Bedside control boxes need a lid, 600 a year. Origin: middle of the box's underside.

The tub below has an outline of 250 × 165 mm with 22 mm corners and ends at 26 mm height. On its rim stands a tongue, 1.25 to 2.75 mm in from the outline and 1.6 mm high, that must press a 2 × 2 mm sponge cord by about 30%.

The lid carries three joysticks at (−72, 35), (0, 35) and (72, 35), a stop button at (−88, −25) and a palm knob at (88, −25). All fit the standard 22 mm panel hole with key notch, which points to +x. A stuck-on keypad, 136 × 54 mm, is centred at (0, −36), with a tail that goes inside. The knob screws into a metal post of 32 mm diameter that ends at 52 mm and takes its load.

Four M4 pillars, with their shoulders at 44 mm and an 8 mm stud standing up from each, pull the lid down at (±101, ±58). Boxes without button or knob get plugs. It is wiped with disinfectant.

A groove, bosses and keyed holes in one piece mean a moulding; formed sheet cannot give the groove. ABS is tough enough for a lid that gets knocked.

The lid is 30 mm high with a 4 mm wall, so its inside roof is at 52 mm and rests on the knob's post. Pressing the knob loads the post, not the lid. The top edge is rounded to 12 mm for wiping, and the sides have 1.5° of draft.

The rim's groove runs from 1 to 3 mm in and is 3 mm deep. With the tongue 1.6 mm inside it, 1.4 mm is left for the 2 mm cord, which is the 30% asked for.

Four bosses, 10 mm across and 8 mm deep, reach down to the pillars at 44 mm. Their 5.6 mm holes are for threaded inserts, since threads in ABS would wear out. A common M4 insert wants that size: a 5 mm hole would be 0.6 mm too tight, and the insert could split the boss. At 5.6 mm, 2.2 mm of boss is left around each.

All five fittings share one hole, 22.3 mm with a 3.2 mm notch, so one mould serves both kinds of box. A 10 mm hole under the keypad passes its tail.

The model, in FreeCAD:

```python
"""Module top."""

import math
import FreeCAD as App
import Part
from FreeCAD import Vector

COVER_WALL = 4
DRAFT = 1.5
MODULE_SIZE = (250, 165)
MODULE_BASE = 26
MODULE_TOP = 30
MODULE_RADIUS, LID_SCREWS, LID_BOSS = 22, (101, 58), (10, 8)
LID_GROOVE = (1, 3, 3)
PANEL_HOLE = 22.3
PANEL_NOTCH_SIZE = (3.2, 24.1)
KEYPAD_AT = (0, -36)
PAN_KNOB_AT = (88, -25)
STOP_BUTTON_AT = (-88, -25)
JOYSTICKS = [(x, 35) for x in (-72, 0, 72)]
SPACER_STUD = 8
INSERT_HOLE = 5.6  # for a common M4 insert
Z = Vector(0, 0, 1)


def sin(angle): return math.sin(math.radians(angle))


def cos(angle): return math.cos(math.radians(angle))


def tan(angle): return math.tan(math.radians(angle))


def corners(a, b): return [(a, b), (-a, b), (-a, -b), (a, -b)]


MODULE_HEIGHT = MODULE_BASE + MODULE_TOP
LID_CROWN = MODULE_HEIGHT - COVER_WALL


def pillow(edge, wall=0):
    """A drafted block with a rounded top edge; with a wall, the room inside it, which reaches 2 past the rim."""
    past = 2 * bool(wall)
    bottom, top = MODULE_BASE - past, MODULE_HEIGHT - wall
    radius = MODULE_RADIUS - (wall / cos(DRAFT) - past * tan(DRAFT))
    round_r = edge - wall

    # Border section, measured outward from the centre of a plan corner
    x = radius - (top - bottom) * tan(DRAFT) - round_r * tan(45 - DRAFT / 2)
    z = top - round_r
    middle = 45 + DRAFT / 2
    side = Vector(x + round_r * cos(DRAFT), 0, z + round_r * sin(DRAFT))
    crown = Vector(x, 0, top)
    arc = Part.Arc(side, Vector(x + round_r * cos(middle), 0, z + round_r * sin(middle)), crown)
    foot_line = Part.makePolygon([Vector(0, 0, bottom), Vector(radius, 0, bottom), side])
    top_line = Part.makePolygon([crown, Vector(0, 0, top), Vector(0, 0, bottom)])
    section = Part.Face(Part.Wire(foot_line.Edges + [arc.toShape()] + top_line.Edges))

    # The section runs along the four sides and turns around the four corners
    a, b = MODULE_SIZE[0] / 2 - MODULE_RADIUS, MODULE_SIZE[1] / 2 - MODULE_RADIUS
    core = Part.makeBox(2 * a, 2 * b, top - bottom, Vector(-a, -b, bottom))
    border = []
    for k, p in enumerate(corners(a, b)):
        length = 2 * a if k % 2 else 2 * b
        for piece in (section.extrude(Vector(0, -length, 0)), section.revolve(Vector(0, 0, 0), Z, 90)):
            border.append(piece.rotated(Vector(0, 0, 0), Z, 90 * k).translated(Vector(*p, 0)))
    return core.multiFuse(border).removeSplitter()


def plate(depth, z, height):
    """The module's plan, moved inward."""
    x, y = MODULE_SIZE[0] - 2 * depth, MODULE_SIZE[1] - 2 * depth
    box = Part.makeBox(x, y, height, Vector(-x / 2, -y / 2, z))
    return box.makeFillet(MODULE_RADIUS - depth, [e for e in box.Edges if e.BoundBox.ZLength > height / 2])


def rim_band(outer, inner, z, height): return plate(outer, z, height).cut(plate(inner, z, height))


def bar(at, d, length): return Part.makeCylinder(d / 2, length, Vector(*at))


(boss_d, boss_height), (notch, reach) = LID_BOSS, PANEL_NOTCH_SIZE
foot = LID_CROWN - boss_height
bosses = [Part.makeCone(boss_d / 2, boss_d / 2 + boss_height * tan(DRAFT), boss_height, Vector(*p, foot)) for p in corners(*LID_SCREWS)]
key = Part.makeBox(reach - PANEL_HOLE / 2, notch, COVER_WALL + 2, Vector(0, -notch / 2, LID_CROWN - 1))
keyed = bar((0, 0, LID_CROWN - 1), PANEL_HOLE, COVER_WALL + 2).fuse(key).removeSplitter()

room = pillow(12, COVER_WALL)
for boss in bosses:
    room = room.cut(boss)

openings = [room, rim_band(*LID_GROOVE[:2], MODULE_BASE - 1, LID_GROOVE[2] + 1)]
openings += [bar((*p, foot - 1), INSERT_HOLE, SPACER_STUD + 2) for p in corners(*LID_SCREWS)]
openings += [keyed.translated(Vector(*p, 0)) for p in (*JOYSTICKS, STOP_BUTTON_AT, PAN_KNOB_AT)]
openings.append(bar((*KEYPAD_AT, LID_CROWN - 1), 10, COVER_WALL + 2))  # the keypad shuts the hole for its own tail

piece = pillow(12)
for opening in openings:
    piece = piece.cut(opening)

result = piece.removeSplitter()
Part.show(result)
```
